- Two of these carry the clamping force across the back of a press lid, from its hinge to its lock. 24 a year.
- Datum: the hinge axis, measuring along the beam.
- Four platen ribs push on the beam's front face at 135, 375, 695 and 935 mm, with 62.5 kN each.
- A hinge arm, 50 mm thick, pulls on the same face between −120 and 55 mm, with 123 kN along a line through the datum.
- A lock arm of the same thickness pulls between 1,008 and 1,190 mm, with 127 kN along a line at 1,055 mm.
- Behind the inner end of each arm's root, a 25 mm diaphragm is welded into the beam, from 30 to 55 mm and from 1,008 to 1,033 mm. It is 117 mm square, with its corners clipped by 12 mm.
- The load comes on and off 150,000 times.
- The lid is lifted at every cycle, so mass matters.
- Indoor air with foam dust. Everything here may be joined for good.

The greatest moment is at the second rib: 123 × 0.375 − 62.5 × 0.24 = 31 kN·m. I take no credit for the platen's own stiffness.

A square tube of 150 × 150 × 16 mm in S355 has a section modulus of about 325,000 mm³, so it sees 96 MPa. A solid bar of the same size would weigh more than twice as much, and the lid's cylinders would have to lift that every time. The flat front face takes the ribs and arms without any fitting. The arms pull on the middle of that face, and even a 16 mm wall can't bear that alone. Spread evenly over the lock arm's root, 127 kN would bend the 34 mm of wall on each side of the arm to 139 MPa. But the pull lies 44 mm inside the root's middle, which raises that to about 340 MPa at the inner end, and a weld toe stands only about 170 MPa for 150,000 cycles. So the diaphragms have to carry the pull on to the side walls, and the beam mustn't be used without them.

I saw the tube to 1,310 mm, so that it spans from the outer end of one arm's root to the outer end of the other's. Its ends are closed later, so it has a 4 mm vent 60 mm from the hinge end. That is beyond the hinge axis, where bending is least.

The part in build123d (millimetres):

```python
"""Back beam. It lies along z with its middle at z = 0 and its hinge end at the bottom, so the hinge axis is at z = -535."""

from build123d import *

VENT_D, VENT_IN = 4, 60  # lets the air out of a tube that is welded shut
TUBE_WALL, TUBE_R = 10, 14
BACK_BEAM, BACK_BEAM_START, BACK_BEAM_END = 150, -120, 1190
BACK_BEAM_WALL, BACK_BEAM_R = 16, 20
DOWN = (Align.CENTER, Align.CENTER, Align.MAX)


def drilled(d, depth):
    Cylinder(d / 2, depth, align=DOWN, mode=Mode.SUBTRACT)


def face(at, out, x=None):
    return Plane(origin=at, x_dir=x, z_dir=out).location


def tube(w, h, length, wall=TUBE_WALL, r=TUBE_R):
    with BuildPart() as part:
        with BuildSketch():
            RectangleRounded(w, h, r)
            RectangleRounded(w - 2 * wall, h - 2 * wall, r - wall, mode=Mode.SUBTRACT)
        extrude(amount=length / 2, both=True)
    return part.part


w = BACK_BEAM
h = BACK_BEAM
length = BACK_BEAM_END - BACK_BEAM_START
wall = BACK_BEAM_WALL
r = BACK_BEAM_R

with BuildPart() as part:
    add(tube(w, h, length, wall, r))
    with Locations(face((0, -h / 2, VENT_IN - length / 2), (0, -1, 0))):
        drilled(VENT_D, wall)

result = part.part
```
